- Job: hold the roots of two neighbouring arms of a quadcopter down on its bottom plate.
- Datum: centre of the aircraft, x forward, y left. The roots are 5 mm thick and lie between x = 25 and 42, meeting at y = 0.
- Outer screws: M3, from below, at (33.75, ±19.4). Each ends in a knurled broaching nut with a 4.2 mm shank and a 5.6 mm head.
- Inner screws: M3, from below, at (36, ±9.7), into standoffs 6.3 mm across that stand on this part.
- Load: each motor lifts with 25 N, 115 mm outside its outer screw. The root ends about 20 mm inside it.
- Keep free: a capacitor 10 mm across and 16 mm long, lying across the aircraft at x = 27.5, its axis 5.6 mm above the arms. At the tail, battery leads pass through the same space.
- Outdoor use, dust and damp.
- 40,000 a year.

The lever decides the load: 25 × (115 + 20)/20 gives about 170 N at an outer screw. That is modest, so 3 mm phenolic laminate will do, routed from sheet.

The broaching nuts go in from above, in 4.2 mm holes. The screws come from below and pull the nut heads onto the plate, so the knurl only has to stop them turning. Each nut's centre is 5 mm from the nearest edge, which leaves 2.9 mm of laminate beside the hole. The inner screws pass through 3.2 mm holes.

A notch 21 mm wide runs in to x = 32.2. At the height of the plate's top the capacitor reaches x = 31.8, so it just drops in. What remains is a bridge almost 10 mm wide that ties both arms together. The notch corners have a radius of 1.7 mm, which a 3 mm cutter can follow.

The part in CadQuery (millimetres):

```python
"""Clamp plate."""

import math
import cadquery as cq

SIDES = (-1, 1)
CLAMP_T = 3
M3_CLEAR = 3.2
PRESS_NUT_HOLE = 4.2
MOTOR_X, MOTOR_Y = 100, 114
ARM_ANGLE = 55
ARM_BOLT_U = -115.5
ROOT_X0 = 25
ROOT_X1 = 42
MID_POST = (36, 9.7)
MID_POSTS = [(MID_POST[0], s * MID_POST[1]) for s in SIDES]
NOTCH_X, NOTCH_Y = 32.2, 10.5  # in the clamp plates: room for the battery leads behind and the capacitor in front
CLAMP_OUTLINE = [(ROOT_X1, 20, 4), (32.5, 26.2, 4), (ROOT_X0, 15.8, 5),
                 (ROOT_X0, NOTCH_Y, 2), (NOTCH_X, NOTCH_Y, 1.7)]


def both_halves(half):
    """The corners of an outline that is symmetric about the X axis."""
    return [*half, *((x, -y) for x, y in reversed(half))]


def along_arm(u, v=0):
    """A point of the front left arm, in the frame's x and y."""
    a = math.radians(ARM_ANGLE)
    return MOTOR_X + u * math.cos(a) - v * math.sin(a), MOTOR_Y + u * math.sin(a) + v * math.cos(a)


ARM_BOLT = along_arm(ARM_BOLT_U)
ARM_BOLTS = [(ARM_BOLT[0], s * ARM_BOLT[1]) for s in SIDES]

plate = (
    cq.Workplane("XY")
    .polyline(both_halves([(x, y) for x, y, r in CLAMP_OUTLINE]))
    .close()
    .extrude(CLAMP_T)
)
for x, y, r in CLAMP_OUTLINE:
    plate = (
        plate.edges("|Z")
        .filter(lambda e: math.hypot(e.Center().x - x, abs(e.Center().y) - y) < 0.01)
        .fillet(r)
    )

result = (
    plate.faces(">Z")
    .workplane(origin=(0, 0, CLAMP_T))
    .pushPoints(MID_POSTS)
    .hole(M3_CLEAR)
    .pushPoints(ARM_BOLTS)
    .hole(PRESS_NUT_HOLE)
)
```
